- Grips a toothed belt and ties it to the bracket of a small sliding door.
- Datum: middle line of the door's guide rail, on the face that carries it. x runs along the belt, y from rail to belt, z out of the face.
- Belt: HTD 3M, 6 mm wide, from z 5.5 to 11.5. Its back is at y 17.8 and its tooth roots at y 19, teeth pointing away from the rail. The band is 1.2 mm thick.
- Bracket: 2 mm sheet with its inner face at z 13 and 3.4 mm holes at x ±7, y 12.
- The rail fills y ±6 up to z 8 and passes by as the door moves.
- Pull: up to 160 N either way, if one belt takes it all.
- 12,000 a year.

160 N along a toothed belt is best held by its teeth, not by friction. Seven grooves at 3 mm pitch take 23 N each, and a plain jaw behind the belt keeps the teeth in them.

At 12,000 a year this is a moulding, in PA6 with 30% glass so that grooves and threads hold. Both jaws are 23 mm long and 2.8 mm thick and stand on one flat back, 1.4 mm thick, that lies against the bracket. They open slightly toward their tips by the mould's draft, so the belt slips in edge-on.

Two 7 mm bosses with 2.3 mm holes take thread-forming screws through the bracket, with 6 mm of thread in the plastic, so no nut or insert is needed. The body starts at y 7.5, which leaves 1.5 mm to the rail.

The part in CadQuery (millimetres):

```python
"""Belt clamp. A plain jaw and one with seven HTD 3M grooves; x along the belt, y from the rail's middle toward it."""

import math
import cadquery as cq

DRAFT = 0.6
CARRIAGE = (27, 45, 13)
BELT_OFFSET = 31
BELT_PITCH = 3
BELT_W = 6
BELT_T = 1.2
PULLEY_TEETH = 26
PITCH_R = PULLEY_TEETH * BELT_PITCH / 2 / math.pi
PULLEY_R = PITCH_R - 0.38
CLAMP_SCREW_X, CLAMP_SCREW_Y, CLAMP_Z = 7, 12, 5.4
PILOT = 2.3  # for 3 x 8 thread-forming screws for plastics
SIDES = (-1, 1)


def at_z(z):
    return cq.Workplane("XY", origin=(0, 0, z))


teeth, root, jaw = BELT_OFFSET - PULLEY_R, CLAMP_Z + BELT_W + 0.2, 2.8
screws = [(way * CLAMP_SCREW_X, CLAMP_SCREW_Y) for way in SIDES]

back = CLAMP_SCREW_Y - 4.5
plate = (
    at_z(root)
    .center(0, back)
    .box(24, teeth + jaw + 0.5 - back, CARRIAGE[2] - root, centered=(True, False, False))
)
jaws = (
    at_z(root)
    .pushPoints([(0, teeth + jaw / 2), (0, teeth - BELT_T - jaw / 2)])
    .rect(23, jaw)
    .extrude(CLAMP_Z - root, taper=DRAFT)
)
bosses = at_z(root).pushPoints(screws).circle(7 / 2).extrude(CLAMP_Z - root, taper=DRAFT)
grooves = (
    at_z(root)
    .pushPoints([(k * BELT_PITCH, teeth + 0.3) for k in range(-3, 4)])
    .circle(1.9 / 2)
    .extrude(CLAMP_Z - root, taper=-DRAFT)
)

clamp = (
    plate.union(jaws)
    .union(bosses)
    .cut(grooves)
    .faces(">Z")
    .workplane(origin=(0, 0, 0))
    .pushPoints(screws)
    .hole(PILOT)
)

result = clamp
```
